Each dispenser has two ball check valves, and both use this seat, so 20,000 are needed a year.

- It closes against a 5 mm ceramic ball of grade 25, with as little as 0.2 N from a light spring, or with the ball's weight alone.
- It is pressed into an 8.0 mm PTFE socket, 4 mm deep, and stays there during cleaning.
- The flow passage leading to it is 3 mm.
- In both valves the end away from the ball seals on a PTFE floor round a 3 mm hole. The end facing the ball is held by a PTFE step, with a hole of 5.3 mm in one valve and 6.5 mm in the other.
- Back pressure reaches 2 bar. The liquids are aqueous, pH 4 to 11, or ethanol; steam cleaning is at 121 °C.

With so little closing force, the seat must be hard, smooth and truly round. Borosilicate glass can be ground to that and resists the reagents. The ring is cut from drawn capillary, annealed, then ground outside, on both ends and on the cone.

It is 8.1 mm across, so the softer PTFE socket gives way by 0.1 mm and grips it. At 4 mm thick it fills the socket, and its flat end seals on the PTFE floor.

The cone is 90° and opens from the 3 mm bore to 4.2 mm. A 5 mm ball touches it on a circle of 5/√2 = 3.5 mm, about midway on the ground face, so neither edge carries the ball. The 4.2 mm mouth also leaves a flat rim on which either step can press.

CAD program (CadQuery, mm):

```python
"""Valve seat."""

import cadquery as cq

PRESS = 0.1
WAY_D = 3
SEAT_D, SEAT_H, SEAT_MOUTH = 8, 4, 4.2

r = (SEAT_D + PRESS) / 2
result = (
    cq.Workplane("XZ")
    .polyline([
        (WAY_D / 2, -SEAT_H),
        (r, -SEAT_H),
        (r, 0),
        (SEAT_MOUTH / 2, 0),
        (WAY_D / 2, (WAY_D - SEAT_MOUTH) / 2),
    ])
    .close()
    .revolve(360, (0, 0, 0), (0, 1, 0))
)
```
